Above the windscreen of a small vehicle's cab, the two front pillars must be tied together at the top. They are 60 mm square, their inner faces are 1,127 mm apart and they stand 1,530 mm high on feet that hardly resist tilting. The side roof members that meet the same pillars are 40 mm high and flush with the pillars' tops. Allow for someone leaning on the roof's edge with 300 N sideways. The place is covered but can get damp. 200 cabs are built a year.

With feet that give little hold, the corner between pillar and header has to keep the front square. Each pillar takes half the push, so the header's end sees 150 N × 1.53 m = 230 Nm.

A square tube of S235, 40 × 40 × 2 mm, has a section modulus of about 3,500 mm³, which gives 66 MPa. An open folded channel of the same sheet would twist more easily. The height of 40 mm lines up with the side members, and the tube is narrower than the pillar, so fillet welds fit at its front and rear. It is sawn square to 1,127 mm and needs no holes.

The model, in OpenSCAD:

```openscad
// Header.

$fn = 96;

HALF = 625;
SKIN = 1.5;
INSIDE = HALF - SKIN;
TUBE = 40;
PILLAR = 60;

module rounded_rectangle(w, h, r) {
    offset(r = r)
        square([w - 2 * r, h - 2 * r], center = true);
}

// A length of hollow section along z.
module box_tube(w, h, wall, length) {
    r = wall + 2;
    linear_extrude(height = length)
        difference() {
            rounded_rectangle(w, h, r);
            rounded_rectangle(w - 2 * wall, h - 2 * wall, r - wall);
        }
}

SCREEN_HALF = INSIDE - PILLAR;

box_tube(TUBE, TUBE, 2, 2 * SCREEN_HALF);
```
